- A corrugated plastic conduit, 18 mm in diameter, ends on the flat roof of a robot's elbow. This part holds it down there.
- Datum: the midpoint between two M4 threads in the roof, 28 mm apart. The conduit lies on the roof and crosses their line squarely at the datum.
- A hood over the conduit's end begins 12 mm from the threads' line.
- The free loop of conduit flexes with every elbow move. Allow for a 100 N sideways pull.
- The grip must not cut or crush the conduit.
- Weld shop, 0 to 45 °C; 300 a year.

The roof can serve as the lower jaw, so one saddle is enough. I mill it from acetal plate, which is softer on the conduit than a metal edge and needs no mould at 300 a year.

The channel is 18 mm wide, open below, and rounded to the conduit at the top. Its crown is 17.4 mm above the roof, so tightening the screws squeezes the conduit by 0.6 mm and no more: the feet then rest on the roof.

The block is 38 mm long and 22 mm high, which leaves 4.6 mm over the crown. The 4.5 mm screw holes have 2.75 mm of wall on each side, toward the channel and toward the end. A width of 15 mm spreads the grip and stops 4.5 mm short of the hood.

The free loop bends against the channel's edge with every elbow move, and in time a square edge could cut the conduit. So the channel's edges are rounded to 1 mm at both faces, which leaves 13 mm of the width at full grip.

The part in CadQuery (millimetres):

```python
"""Top clamp. A saddle that holds the thin conduit down on the housing."""

import cadquery as cq

CLEARANCE = {3: 3.4, 4: 4.5, 5: 5.5, 6: 6.6, 8: 9, 10: 11, 12: 14}

THIN_CONDUIT = 18
NIP = 0.6  # the channel's crown lies this much below the top of the free conduit
MOUTH_ROUND = 1  # on the channel's edges at both faces, against which the conduit bends
TOP_CLAMP_SCREWS = [(-14, 0), (14, 0)]
TOP_CLAMP_WIDTH, TOP_CLAMP_HEIGHT, TOP_CLAMP_CENTRE = 15, 22, THIN_CONDUIT / 2

channel = (
    cq.Workplane("XZ")
    .moveTo(-THIN_CONDUIT / 2, -5)
    .lineTo(-THIN_CONDUIT / 2, TOP_CLAMP_CENTRE - NIP)
    .threePointArc((0, THIN_CONDUIT - NIP), (THIN_CONDUIT / 2, TOP_CLAMP_CENTRE - NIP))
    .lineTo(THIN_CONDUIT / 2, -5)
    .close()
    .extrude(10, both=True)
)

mouths = cq.selectors.BoxSelector(
    (-THIN_CONDUIT / 2 - 1, -TOP_CLAMP_WIDTH, 1),
    (THIN_CONDUIT / 2 + 1, TOP_CLAMP_WIDTH, TOP_CLAMP_HEIGHT - 1),
)

clamp = (
    cq.Workplane("XY")
    .box(38, TOP_CLAMP_WIDTH, TOP_CLAMP_HEIGHT, centered=(True, True, False))
    .edges("|Y")
    .fillet(1)
    .cut(channel)
    .faces("<Y or >Y")
    .edges(mouths)
    .fillet(MOUTH_ROUND)
)

result = (
    clamp.faces(">Z")
    .workplane(origin=(0, 0, TOP_CLAMP_HEIGHT))
    .pushPoints(TOP_CLAMP_SCREWS)
    .hole(CLEARANCE[4])
)
```
